At each end of a servo motor's magnet rotor we need something to drill into when the rotor is balanced; 12,000 a year. It sits on a 24 mm shaft seat, +0.035 to +0.048, hard against the end of the rotor's iron. A fibre band with a 50 mm inside is wound over magnets and ends alike and glued down, so the outside must carry it level with the magnets, which fill radii 21.55 to 25.

The rotor weighs about 1.5 kg, turns at up to 5,000 rpm and may reach 115 °C. On the shaft, 8.5 mm is free for the two together. Inertia counts, and the magnets' field should not find a short way round through it.

Ordinary steel across the magnets' ends would short part of their field, so the ring has to be non-magnetic. Aluminium would grow about 0.027 mm more than the shaft at 115 °C and come loose, as the least interference with an H7 bore is 0.014. Stainless 303 grows by about 0.013 mm more. That leaves the loosest pair almost nothing, but the glued band also holds the ring. It is turned from heavy tube, which wastes little in the bore.

The outside is 49.9 mm, so the band runs on from the magnets with 0.05 mm of glue under it. Four millimetres of thickness is enough. A hole 5 mm wide and 3 deep at 20 mm radius takes out 0.47 g, or 9 g mm, more than the 7 g mm or so that grade G2.5 lets this rotor keep, and there is room for several. The holes are cut flat-bottomed with an end mill, which leaves 1 mm of ring; the point of an ordinary drill would reach 1.5 mm deeper, through the ring and into the rotor's iron. More thickness would only add inertia. The edges are chamfered by 0.3 mm.

The part in CadQuery (millimetres):

```python
"""Balancing ring."""

import cadquery as cq

ROTOR_D = 50
BOND = 0.05
SLEEVE_BORE = 24
BALANCE_D, BALANCE_T = ROTOR_D - 2 * BOND, 4
SHAFT_CHAMFER = 0.3

ring = (
    cq.Workplane("XY")
    .circle(BALANCE_D / 2)
    .circle(SLEEVE_BORE / 2)
    .extrude(BALANCE_T)
    .faces("|Z")
    .edges()
    .chamfer(SHAFT_CHAMFER)
)

result = ring
```
